- Join a ball-rail block, a lead-screw nut and an upright post, so that the screw drives a stage to and fro.
- Datum: x from the rail's centreline, y from the middle of the rail block (rear positive), height from the floor the rail is screwed to.
- Rail block: top at height 10, 20 mm wide, M3 threads 3 mm deep at x ±7.5, y ±8.
- Lead screw: along y at x -34, height 21.5. Nut: barrel 10.2 mm, flange 22 x 3.5 mm, four M3 screws on a 16 mm circle.
- Post: 5 mm plate against a face at x 20; M3 screws at y ±9, heights 15 and 29.
- Shipping lock: a 5.5 mm plunger along x at y -5, height 8. Its tip is at x -41 when locked and at -51 when free.
- A fixed unit reaches x -49 as the saddle passes.
- End stops 264 mm apart, the rear one from x -56 to -12; travel at least 236 mm.
- Thrust 25 N.
- 200 a year.

Screw and rail must stay parallel, so nut seat and rail seat belong in one solid piece, cut in one set-up. It is milled from 6061 and anodised.

The body is 26 mm long, which leaves 238 mm of travel between the stops. It runs from x -46, 3 mm clear of the fixed unit, to the post's face at x 20. A step over the rail block sets its seat at height 10, while the nut's end reaches down to 2 mm above the floor.

The nut's flange sits in a recess 9 mm deep. Flange and screw heads take 6.5 mm of it, so they never meet the end stop. The four screws into the rail block are sunk in counterbores over 9.5 mm of metal. An M3 x 12 then engages 2.5 mm, as much as the shallow threads allow without bottoming.

A 6.5 mm hole, 6 mm deep, takes the lock's plunger with 5 mm engaged.

CAD program (CadQuery, mm):

```python
"""Saddle. The rail's centreline is at x 60, the middle of the rail block at y 0 and the floor at z 19."""

import cadquery as cq

PITCH = {3: 0.5, 4: 0.7, 5: 0.8, 6: 1, 10: 1.5}
CLEARANCE = {3: 3.4, 4: 4.5, 6: 6.6}

RAIL_H = 10
LONG_BLOCK = (40, 16)
SMALL_COIL = (30, 16, 14, 8, 5.5, 15)
BED = 19
SCREW_Z = BED + 21.5
Y_SCREW_X = 26
Y_RAIL_X = 60
SADDLE_Y = -26
SADDLE_LENGTH = 26
POST_X = 80
Y_NUT = (Y_SCREW_X, 4, SCREW_Z)
LOCK_COIL = (3, SADDLE_Y - 5, BED)  # for shipping, its pin holds the saddle along y


def tapped(places, m, depth):
    """Threads along the normal of the places, with the tap drill's run-out."""
    thread = places.circle(m / 2).extrude(depth)
    drill = places.circle((m - PITCH[m]) / 2).extrude(depth + 2 * PITCH[m])
    return thread.union(drill)


def counterbored(places, grip, depth=30):
    """Clearance holes below the screw heads, with room for the heads above."""
    hole = places.circle(CLEARANCE[3] / 2).extrude(-grip)
    head = places.circle(6.5 / 2).extrude(depth)
    return hole.union(head)


seat = BED + RAIL_H
saddle = (
    cq.Workplane("XZ")
    .polyline([
        (Y_SCREW_X - 12, BED + 2),
        (Y_RAIL_X - 15, BED + 2),
        (Y_RAIL_X - 15, seat),
        (POST_X, seat),
        (POST_X, 53),
        (Y_SCREW_X - 12, 53),
    ])
    .close()
    .extrude(SADDLE_LENGTH / 2, both=True)
    .edges(cq.selectors.NearestToPointSelector((Y_RAIL_X - 15, 0, seat)))
    .fillet(4.5)
)

nut_room = cq.Workplane("XY", origin=(0, Y_NUT[1], BED)).rect(Y_SCREW_X + 13, 20 - Y_NUT[1], centered=False).extrude(60 - BED)
nut_bore = cq.Workplane("XZ", origin=Y_NUT).circle(10.4 / 2).extrude(20)
nut_screws = cq.Workplane("XZ", origin=Y_NUT).polarArray(8, 45, 360, 4)
saddle_screws = cq.Workplane("XY", origin=(Y_RAIL_X, 0, seat + 9.5)).rarray(15, LONG_BLOCK[1], 2, 2)
post_screws = cq.Workplane("ZY", origin=(POST_X, 0, 0)).pushPoints([(z, y) for y in (-9, 9) for z in (34, 48)])
lock_hole = (
    cq.Workplane("YZ", origin=(Y_SCREW_X - 12, LOCK_COIL[1] - SADDLE_Y, BED + SMALL_COIL[3]))
    .circle(6.5 / 2)
    .extrude(6)
)  # for the shipping lock

result = (
    saddle
    .cut(nut_room)
    .cut(nut_bore)
    .cut(tapped(nut_screws, 3, 6))
    .cut(counterbored(saddle_screws, 9.5))
    .cut(tapped(post_screws, 3, 6))
    .cut(lock_hole)
)
```
